- Job: guide a sliding block, and catch it when a robot's base axis overruns.
- Datum: the machined top of the base's connector box is z = 0; x from the turning axis, y across, in mm.
- The block is 46 wide, 120 long and 42 high, centred on x −330. A tooth on it, 20 × 40, rises to z 78. It slides 56 each way.
- A crush tube stands out 80 from each end of the block, on its axis at z 21. It meets this part, then shortens by 52.
- The base offers M12 threads at x −366.5, y ±22, ±80 and ±108, and 12 mm dowels at y ±51.
- A turntable of radius 292 turns in front; its dog sweeps over at z 55.
- Load: 100 kN along y, once per overrun; the tipping block also lifts with about 40 kN.
- Scale and spray. 1,000 a year.

This part takes a single blow of 100 kN, so it must not crack. Ductile iron is tough enough, and sand casting with a core forms the long channel before milling.

The channel is 46.5 mm wide and 392 mm long: 120 for the block plus twice 80 + 56. End walls 20 mm thick catch the tubes. A 22 mm slot lets the tooth through and is 272 mm long, so the tooth stays free while a tube folds. About 12 mm of roof remains over each side of the block and keeps its heel down. The top stays at 52 mm, under the dog.

All six screws sit in the rear wall, 31 mm thick, as the turntable leaves only 11 mm in front. At 60 kN each, less the 40 kN of lift, and a friction of 0.15 they hold 48 kN. The two dowels take the other 52 kN, 26 kN each. The blow also runs 36.5 mm in front of their row and twists the guide with 3,650 N m; as the dowels stand 102 mm apart, that puts 36 kN across each. Together this makes 44 kN on 113 mm², or 390 MPa in shear. The ISO 2338 dowels planned for the base are soft and may shear at that: hardened ones to ISO 8734, of the same size, must take their place. Their holes are held to a position of 0.02 mm so that both share it.

The part in build123d (millimetres):

```python
"""Stop guide. The top of the base's connector box, the brief's z = 0, is at z = 222 here."""

import math
from collections import namedtuple
from functools import cache
from build123d import *

Holes = namedtuple("Holes", "side level at d depth kind sink", defaults=("drill", None))
Land = namedtuple("Land", "side level at d")  # a round machined face
Flat = namedtuple("Flat", "side level low high")  # a square machined face, from corner to corner
Groove = namedtuple("Groove", "side level at d")  # for the O-ring that goes round this diameter
Rim = namedtuple("Rim", "side level at d")  # the broken outer edge of a round face
Round = namedtuple("Round", "outside inside", defaults=(None,))  # each reads z, diameter, z, diameter, ... z


def grid(firsts, seconds):
    return [(a, b) for a in firsts for b in seconds]


STOCK = 3  # on the machined faces of castings
DRAFT = 1.5
LEAD_IN = 0.5
EDGE_BREAK = 0.5
PITCH = {4: 0.7, 5: 0.8, 6: 1, 8: 1.25, 10: 1.5, 12: 1.75, 16: 2, 20: 2.5, 30: 2}
TAP_DRILL = {4: 3.3, 5: 4.2, 6: 5, 8: 6.8, 10: 8.5, 12: 10.2, 16: 14, 20: 17.5, 30: 28}
GROOVE_LAND = 1.2
GROOVE_WIDTH = 3.2
GROOVE_DEPTH = 2
PORT_DRILL = {10: 9, 16: 14.5}
PORT_THREAD = {10: 11, 16: 14}
BASE_BACK = -380
BASE_BACK_TOP = 222
SLIDER_X = -330
SLIDER_BLOCK = (46, 120, 42)
SLIDER_TOOTH = (20, 40)
SLIDER_TRAVEL = 56
SLIDER_PLAY = 0.5
CRUSH_D = 30
CRUSH_SEAT = 4
CRUSH_STROKE = 52
CRUSH_TUBE = Round((-CRUSH_SEAT, CRUSH_D + 0.06, 80), (-CRUSH_SEAT, 24, 80))
GUIDE, GUIDE_ROW, GUIDE_CORNER, GUIDE_DOWEL = ((BASE_BACK - 4, -216, BASE_BACK_TOP), (-296, 216, 274)), (-366.5,), 8, (12, 30)
GUIDE_BOLTS = Holes("+Z", GUIDE[1][2], grid(GUIDE_ROW, (-108, -80, -22, 22, 80, 108)), 13.5, GUIDE[1][2] - BASE_BACK_TOP, sink=(20, 12))
GUIDE_DOWELS = Holes("-Z", BASE_BACK_TOP, grid(GUIDE_ROW, (-51, 51)), GUIDE_DOWEL[0], 17, "ream")
CUT = Mode.SUBTRACT


def point(axis, level, at=(0, 0)):
    return Vector({"X": (level, *at), "Y": (at[0], level, at[1]), "Z": (*at, level)}[axis[-1]])


def way(side):
    return point(side, -1 if side[0] == "-" else 1)


def plane(axis, level):
    """The sketch plane across an axis; its coordinates are the two other ones, in order."""
    return {"X": Plane.YZ.offset(level), "Y": Plane.XZ.offset(-level), "Z": Plane.XY.offset(level)}[axis[-1]]


def facing(side, level, at=(0, 0)):
    """A place whose z points toward that side."""
    return Location(Plane(point(side, level, at), x_dir=(0, 1, 0) if side[-1] == "X" else (1, 0, 0), z_dir=way(side)))


def mouths(holes):
    return [facing(holes.side, holes.level, at) for at in holes.at]


def outline(corners):
    """A polygon from corners (a, b) or (a, b, radius)."""
    turn = sum(p[0] * q[1] - q[0] * p[1] for p, q in zip(corners, [*corners[1:], corners[0]]))
    with BuildSketch(mode=Mode.PRIVATE) as sketch:
        Polygon(*[c[:2] for c in (corners if turn > 0 else corners[::-1])], align=None)
        for a, b, *radius in corners:
            if radius and radius[0]:
                fillet(sketch.vertices().sort_by_distance((a, b, 0))[0], radius[0])
    return sketch.sketch


def oblong(low, high, radius=0):
    return outline([(low[0], low[1], radius), (high[0], low[1], radius), (high[0], high[1], radius), (low[0], high[1], radius)])


def disc(d, at=(0, 0)):
    with BuildSketch(mode=Mode.PRIVATE) as sketch:
        with Locations(at):
            Circle(d / 2)
    return sketch.sketch


def prism(sketch, axis, start, end, mode=Mode.ADD):
    extrude(plane(axis, start) * sketch, amount=abs(end - start), dir=point(axis, end - start).normalized(), mode=mode)


def drafted(sketch, axis, parting, *ends, edge=0, draft=DRAFT):
    """A cast block that narrows from the parting to each end, where its edge is rounded."""
    blocks = []
    for end in ends:
        with BuildPart(mode=Mode.PRIVATE) as block:
            extrude(sketch, amount=abs(end - parting), taper=draft)
            if edge:
                fillet(block.faces().sort_by(Axis.Z)[-1].edges(), edge)
        upward = (end > parting) != (axis == "Y")
        blocks.append(plane(axis, parting) * (block.part if upward else block.part.mirror(Plane.XY)))
    return blocks[0].fuse(*blocks[1:]) if blocks[1:] else blocks[0]


def spun(corners, axis="Z", at=(0, 0), mode=Mode.ADD):
    """Revolves a half section, given as (radius, level) or (radius, level, corner radius)."""
    across = Vector(0, 1, 0) if axis == "X" else Vector(1, 0, 0)
    section = Plane(point(axis, 0, at), x_dir=across, z_dir=across.cross(way(axis)))
    revolve(section * outline(corners), Axis(point(axis, 0, at), way(axis)), mode=mode)


def pin(d, axis, start, end, at=(0, 0), mode=Mode.ADD):
    prism(disc(d, at), axis, start, end, mode)


def hole_section(holes):
    """Half section of a hole whose mouth is at z = 0. A tapped one is drilled two pitches deeper."""
    r, floor, over = holes.d / 2, -holes.depth, 0.5
    if holes.kind == "tap":
        core = TAP_DRILL[holes.d] / 2
        wall = [(r, over), (r, floor), (core, floor), (core, floor - 2 * PITCH[holes.d])]
    elif holes.kind == "port":
        core, thread = PORT_DRILL[holes.d] / 2, PORT_THREAD[holes.d]
        wall = [(r, STOCK), (r, -thread), (core, -thread), (core, floor - 4)]
    elif holes.kind == "seat":
        wall = [(r + LEAD_IN, 0), (r, -LEAD_IN), (r, floor)]
    elif holes.sink:
        wall = [(holes.sink[0] / 2, 2 * STOCK), (holes.sink[0] / 2, -holes.sink[1]), (r, -holes.sink[1]), (r, floor)]
    else:
        wall = [(r, over), (r, floor)]
    return [(0, wall[0][1]), *wall, (0, wall[-1][1])]


def hole_cutter(holes):
    with BuildPart(mode=Mode.PRIVATE) as cutter:
        spun(hole_section(holes))
    return cutter.part


def groove_radii(d):
    return round(d) / 2 + GROOVE_LAND, round(d) / 2 + GROOVE_LAND + GROOVE_WIDTH


def machine(*cuts):
    """Takes the stock off faces, breaks their edges, and makes grooves and holes."""
    for cut in cuts:
        clear = cut.level + (3 * STOCK if cut.side[0] == "+" else -3 * STOCK)
        if isinstance(cut, Flat):
            prism(oblong(cut.low, cut.high), cut.side, cut.level, clear, CUT)
        elif isinstance(cut, Land):
            pin(cut.d, cut.side, cut.level, clear, cut.at[0], CUT)
        elif isinstance(cut, Rim):
            inner, low = cut.d / 2 - EDGE_BREAK, cut.level - math.copysign(STOCK, clear - cut.level)
            spun([(inner, cut.level), (inner + STOCK, cut.level), (inner + STOCK, low)], cut.side[1], cut.at[0], CUT)
        elif isinstance(cut, Groove):
            (inner, outer), floor = groove_radii(cut.d), cut.level - math.copysign(GROOVE_DEPTH, clear - cut.level)
            spun([(inner, cut.level), (outer, cut.level), (outer, floor), (inner, floor)], cut.side[1], cut.at[0], CUT)
        else:
            cutter = hole_cutter(cut)
            add([mouth * cutter for mouth in mouths(cut)], mode=CUT)


def slider_corners(width, length):
    return (SLIDER_X - width / 2, -length / 2), (SLIDER_X + width / 2, length / 2)


SLIDER_BACK = BASE_BACK_TOP + SLIDER_BLOCK[2]
GUIDE_SOLE = Flat("-Z", BASE_BACK_TOP, GUIDE[0][:2], GUIDE[1][:2])
GUIDE_POCKET = Flat("-Z", SLIDER_BACK + SLIDER_PLAY, *slider_corners(SLIDER_BLOCK[0] + SLIDER_PLAY, SLIDER_BLOCK[1] + 2 * (CRUSH_TUBE.outside[-1] + SLIDER_TRAVEL)))
GUIDE_SLOT = Flat("-Z", GUIDE[1][2] + 1, *slider_corners(SLIDER_TOOTH[0] + 2, SLIDER_TOOTH[1] + 2 * (SLIDER_TRAVEL + CRUSH_STROKE + GUIDE_CORNER)))


@cache
def guide_body():
    low, high = GUIDE
    return drafted(oblong(low[:2], high[:2], 8), "Z", low[2] - STOCK, high[2], edge=3, draft=1)


@cache
def guide_room():
    pocket = oblong([v + STOCK for v in GUIDE_POCKET.low], [v - STOCK for v in GUIDE_POCKET.high], GUIDE_CORNER)
    return drafted(pocket, "Z", BASE_BACK_TOP - STOCK, GUIDE_POCKET.level - STOCK, edge=3)


with BuildPart() as guide:
    add(guide_body())
    add(guide_room(), mode=CUT)
    for room in (GUIDE_POCKET, GUIDE_SLOT):
        prism(oblong(room.low, room.high, GUIDE_CORNER), "Z", BASE_BACK_TOP, room.level, CUT)
    machine(GUIDE_SOLE, GUIDE_BOLTS, GUIDE_DOWELS)

result = guide.part
```
